This closes a 1 inch ball valve and screws the valve into a bronze housing. Distances run along the pipe from the ball's centre.

The valve's body has its face at 24.5 and an M40 × 1.5 thread inside, full down to 11.5. The ball is 38 with a 24 bore; its second seat, 32.9 across, needs a floor at 16.2 and must be concentric. The housing has a female 1 inch NPT port with its face at 51.9, and the thread should go in 14.6, two turns past hand-tight. Moving parts in the housing start 5 mm beyond that.

Don't narrow the 24 mm passage. Test pressure is 20.7 bar, which pushes the joint apart over 40 mm. Reckon with 100 N·m from the installer's spanner. We build two valves per product: 120,000 pieces a year.

The wrench sets the strength here, more than the water. Where the pipe thread enters the housing, its root is about 29.7 mm and the passage 25.2. 100 N·m gives some 40 MPa of shear there, which phosphor bronze bears. Pressure pushes with 2.6 kN, only about 5 MPa of shear in the M40 thread.

I cast the piece in sand with a core, which widens to 34 mm inside the hexagon and keeps the wall there at 3.5 mm. The hexagon is 41 across flats and 17 long. It ends 10.4 mm short of the housing, which leaves room for the spanner.

The M40 spigot starts at 13.5 and has a thread relief under the hexagon, so the shoulder seats flat on the valve's face. The seat's pocket, 33 mm, is turned together with that thread, to keep it concentric. The bore through it is 24 mm.

The model, in FreeCAD:

```python
"""End piece."""

import FreeCAD as App
import Part
from FreeCAD import Vector
from math import cos, radians, sin, tan

NPT_1 = 33.2, 2.209  # 1-11.5 NPT, at its gauge plane
M40 = (40, 1.5)
STOCK = 1.5
VALVE_TOP = 24.5
VALVE_AF = 41
BAND_D = 49.5
END_HEX_TOP, END_FACE_D, END_TIP = 41.5, 35.5, 66.5
BORE = 24
SEAT_D = 33
SEAT_FLOOR = 16.2
POCKET_Z = 13.5
WALL = 3.5


def turned(points):
    """A solid of revolution about Z through (radius, z) corners."""
    corners = [Vector(r, 0, z) for r, z in points]
    profile = Part.Face(Part.makePolygon(corners + corners[:1]))
    return profile.revolve(Vector(0, 0, 0), Vector(0, 0, 1), 360)


def hexagon(flats, low, high, face_d):
    """A hexagonal bar with the 30 degree chamfer on its top corners."""
    across = flats / cos(radians(30))
    face, reach = face_d / 2, across / 2 + 0.3
    top = [(reach, high - (reach - face) * tan(radians(30))), (face, high)]
    corners = [
        Vector(across / 2 * cos(radians(a)), across / 2 * sin(radians(a)), low)
        for a in range(0, 360, 60)
    ]
    bar = Part.Face(Part.makePolygon(corners + corners[:1])).extrude(Vector(0, 0, high - low))
    return bar.common(turned([(0, low), (reach, low), *top, (0, high)]))


END_PIPE = [(NPT_1[0] / 2 - 1.8, END_TIP), (NPT_1[0] / 2, END_TIP - 1.8), (NPT_1[0] / 2, END_HEX_TOP)]
END_SPIGOT = [(M40[0] / 2 - 1, POCKET_Z), (M40[0] / 2, POCKET_Z + 1), (M40[0] / 2, VALVE_TOP)]
END_POCKET = [(SEAT_D / 2, POCKET_Z), (SEAT_D / 2, SEAT_FLOOR), (BORE / 2, SEAT_FLOOR), (BORE / 2, VALVE_TOP)]
END_RELIEF = 37.7, 2.5


def end_inside():
    """The cored room."""
    web, room, pipe = BORE / 2 - STOCK, VALVE_AF / 2 - WALL, NPT_1[0] / 2 - 4
    core = turned([
        (0, POCKET_Z), (web, POCKET_Z), (web, SEAT_FLOOR + 2.5), (room, VALVE_TOP + 3), (room, END_HEX_TOP - 5.5),
        (pipe, END_HEX_TOP - 1.5), (pipe, END_TIP), (0, END_TIP)])
    edges = [
        e for e in core.Edges
        if isinstance(e.Curve, Part.Circle) and VALVE_TOP < e.Curve.Center.z < END_HEX_TOP
    ]
    return core.makeFillet(3, edges)


relief_base = Vector(0, 0, VALVE_TOP - END_RELIEF[1])
relief = Part.makeCylinder(BAND_D / 2, END_RELIEF[1], relief_base).cut(
    Part.makeCylinder(END_RELIEF[0] / 2, END_RELIEF[1], relief_base)
)

result = (
    hexagon(VALVE_AF, VALVE_TOP, END_HEX_TOP, END_FACE_D)
    .fuse(turned([(0, END_TIP), *END_PIPE, *END_SPIGOT[::-1], (0, POCKET_Z)]))
    .cut(end_inside())
    .cut(turned([(0, POCKET_Z), *END_POCKET, (0, VALVE_TOP)]))
    .cut(relief)
    .removeSplitter()
)
Part.show(result)
```
